Between two arms of a glass-filled nylon body, a roller 49 mm long with a 12.2 mm bore turns on this axle. Taking the roller's middle as datum, the arms reach from 24.8 to 33 mm on each side, with holes reamed in line to 12 H7, and there is free room out to 42 mm. The roller brings up to 500 N at mid-length. The axle must neither turn in the arms nor work its way out, though the nylon swells with coolant mist and warms to 60 °C. Make 30,000 a year.

Only the roller should turn, so the axle is 12.05 mm: a light press in the arms and 0.15 mm of play in the roller. A press in nylon relaxes, so it isn't trusted to hold endwise. A DIN 471 circlip at each end does that.

The grooves are 11.5 mm across and 1.1 mm wide and start 33.4 mm from the middle. This leaves 0.4 mm beside each arm for the nylon to swell into. A length of 73 mm leaves 2 mm of steel outside each groove.

C45 is headed to a blank, grooved in a collet, hardened, ground and blackened. Bending is mild: 500 N at the middle of a 57.8 mm span gives 7,200 N mm, or 42 MPa. The grooves lie outside the loaded length. Chamfers of 0.5 mm start the press.

CAD program (OpenSCAD, mm):

```openscad
// Roller axle.

$fn = 96;

CHAMFER = 0.5;
WIDTH = 66;
HALF_W = WIDTH / 2;
PIN_HOLE = 12;  // H7, reamed in line through both arms
AXLE_D = PIN_HOLE + 0.05;  // light press fit: only the roller turns
AXLE_L = 73;
GROOVE_D = 11.5;  // DIN 471, size 12
GROOVE_W = 1.1;
GROOVE_FROM = HALF_W + 0.4;  // end play for the nylon to swell into

module chamfered_rod(d, l, c) {
    rotate_extrude()
        polygon([
            [0, -l / 2],
            [d / 2 - c, -l / 2],
            [d / 2, -l / 2 + c],
            [d / 2, l / 2 - c],
            [d / 2 - c, l / 2],
            [0, l / 2]
        ]);
}

module groove() {
    rotate_extrude()
        translate([GROOVE_D / 2, 0])
            square([AXLE_D - GROOVE_D / 2, GROOVE_W]);
}

difference() {
    chamfered_rod(AXLE_D, AXLE_L, CHAMFER);
    for (z = [GROOVE_FROM, -GROOVE_FROM - GROOVE_W])
        translate([0, 0, z])
            groove();
}
```
